Four of these isolate a small camera gimbal from propeller vibration, which makes 24,000 a year for outdoor use. Measured up the damper's axis from the top of the gimbal's base plate, the plate is 2 mm thick with a 3.2 mm hole, widened to 5 mm over the lowest 0.7 mm; a steel tab fixed to the vehicle lies at 4.25 to 4.95 mm, with a neck 2 mm wide and 2.4 mm long behind a head 3.4 mm wide that tapers to 1.8 mm. The plate hangs from the tab with about 0.14 N on each damper, a finger can briefly pull with 20 N, and fitting must need no fasteners: the damper goes in from below and the tab from the side.

The damper has to hold plate and tab by its own shape, so I mould it in silicone. A 4.7 mm flange stays under the plate and carries the hanging weight.

Above the plate, two lobes of 4.6 mm with a 3.1 mm waist give the soft length between plate and tab. A bore of about 1.5 mm runs up through the neck and the lower lobe and makes them easier to squeeze through the hole.

The block on top has a 2 x 0.7 mm slit for the tab's neck. Passing the 3.4 mm head stretches the slit's rim by about half. The walls beside it are 0.75 mm thick, so 20 N puts 5.9 MPa on them; that is to be tested.

A tail up to 10.7 mm pulls the damper in. Its 2.5 x 1.9 mm cap passes the hole, and an eye through the tail takes a hook.

The model, in build123d:

```python
"""Damper."""

from build123d import *

BASE_Z, BASE_T = 0.3, 2
DAMPER_HOLE = 3.2
DAMPER_SEAT_H = 0.7
FLANGE_D = 4.7
LOBE_D, LOBE_H, WAIST_D = 4.6, 1.9, 3.1
DAMPER_BORE = 1.5
BLOCK_X, BLOCK_Y, BLOCK_TOP = 2.4, 3.5, 5.5
TAIL_X, TAIL_ROOT, TAIL_NECK, TAIL_TOP = 1.7, 3, 1.8, 10
CAP_X, CAP_H = 2.5, 0.7
EYE_ROOT, EYE_TIP, EYE_H = 1.1, 0.6, 2.9
TAB_Z, TAB_T = 4.25, 0.7
TAB_NECK = 2

bottom, seat, top = -BASE_T - BASE_Z, DAMPER_SEAT_H - BASE_T, 2 * LOBE_H
waist, neck, lobe = WAIST_D / 2, DAMPER_HOLE / 2, LOBE_D / 2
with BuildPart() as damper:
    with BuildSketch(Plane.XZ):
        with BuildLine():
            Polyline((neck + 0.1, 0), (neck, 0), (neck, seat), (FLANGE_D / 2, seat), (FLANGE_D / 2, bottom + 0.3), (FLANGE_D / 2 - 0.3, bottom),
                     (DAMPER_BORE / 2, bottom), (DAMPER_BORE / 2 - 0.1, LOBE_H), (0, LOBE_H), (0, top), (waist, top))
            ThreePointArc((neck + 0.1, 0), (lobe, LOBE_H / 2), (waist, LOBE_H))
            ThreePointArc((waist, LOBE_H), (lobe, 1.5 * LOBE_H), (waist, top))
        make_face()
    revolve(axis=Axis.Z)
    with BuildSketch(Plane.XY.offset(top - 0.5)):
        RectangleRounded(BLOCK_X, BLOCK_Y, 0.5)
    extrude(amount=BLOCK_TOP - top + 0.5)
    with BuildSketch(Plane.XY.offset(BLOCK_TOP)):
        RectangleRounded(TAIL_X, TAIL_ROOT, 0.3)
    with BuildSketch(Plane.XY.offset(TAIL_TOP)):
        RectangleRounded(TAIL_X, TAIL_NECK, 0.3)
    loft()
    with BuildSketch(Plane.XY.offset(TAIL_TOP)):
        RectangleRounded(CAP_X, TAIL_NECK + 0.1, 0.4)
    extrude(amount=CAP_H)
    fillet(damper.edges().group_by(Axis.Z)[-1], 0.2)
    with BuildSketch(Plane.YZ):
        tip = BLOCK_TOP + EYE_H - EYE_TIP / 2
        with BuildLine():
            Polyline((-EYE_TIP / 2, tip), (-EYE_ROOT / 2, BLOCK_TOP), (EYE_ROOT / 2, BLOCK_TOP), (EYE_TIP / 2, tip))
            ThreePointArc((EYE_TIP / 2, tip), (0, BLOCK_TOP + EYE_H), (-EYE_TIP / 2, tip))
        make_face()
        with Locations((0, TAB_Z + TAB_T / 2)):
            Rectangle(TAB_NECK, TAB_T)  # slit for the tab's neck
    extrude(amount=BLOCK_X, both=True, mode=Mode.SUBTRACT)

result = damper.part
```
